A rotating cam at 6,000 rpm needs something on its front face to keep a flexible ball bearing and a shaft seal from working forward; thrust on the bearing is up to 110 N. The bearing ends flush with the face. Its inner ring is oval: 17.55 to 19.15 mm in radius on the short axis and 18.05 to 19.65 on the long one, with a cage that starts at 20.0. The seal, 26 mm across, also sits flush. Four M2 screws on a 30 mm circle, from 45°, go through the cam into the shaft. A boss of 24 mm diameter on the centre line, turning at 59 rpm, reaches to 0.9 mm from the face, and there is 8 mm of room ahead elsewhere. The surroundings are greased, and 1,000 are needed a year.

One flat ring can hold both neighbours, so it is laser-cut from 1 mm stainless 304 and tumbled, with no forming and no coating.

The outside is 38 mm. At a radius of 19.0 it covers the bearing's inner ring by 0.95 on the long axis and 1.45 on the short one, yet stays inside that ring's edge all round, so it cannot touch the cage.

The bore is 25 mm, between two limits: it overlaps the 26 mm seal by 0.5 all round and clears the 24 mm boss by 0.5. The screws pass through 2.4 mm holes, which leave 1.3 mm of metal to the bore. Four screws spread 110 N to under 30 N each.

CAD program (CadQuery, mm):

```python
"""Cam washer."""

import cadquery as cq

CLEAR = {2: 2.4, 2.5: 2.9, 3: 3.4}
CAM_COLLAR = 38
CAM_WASHER_T = 1
CAM_WASHER_BORE = 25
CAM_SCREWS = (30, 45, 4)  # circle, first angle, count

circle, first, count = CAM_SCREWS

result = (
    cq.Workplane("XY")
    .circle(CAM_COLLAR / 2)
    .circle(CAM_WASHER_BORE / 2)
    .extrude(CAM_WASHER_T)
    .faces(">Z")
    .workplane()
    .polarArray(circle / 2, first, 360, count)
    .hole(CLEAR[2])
)
```
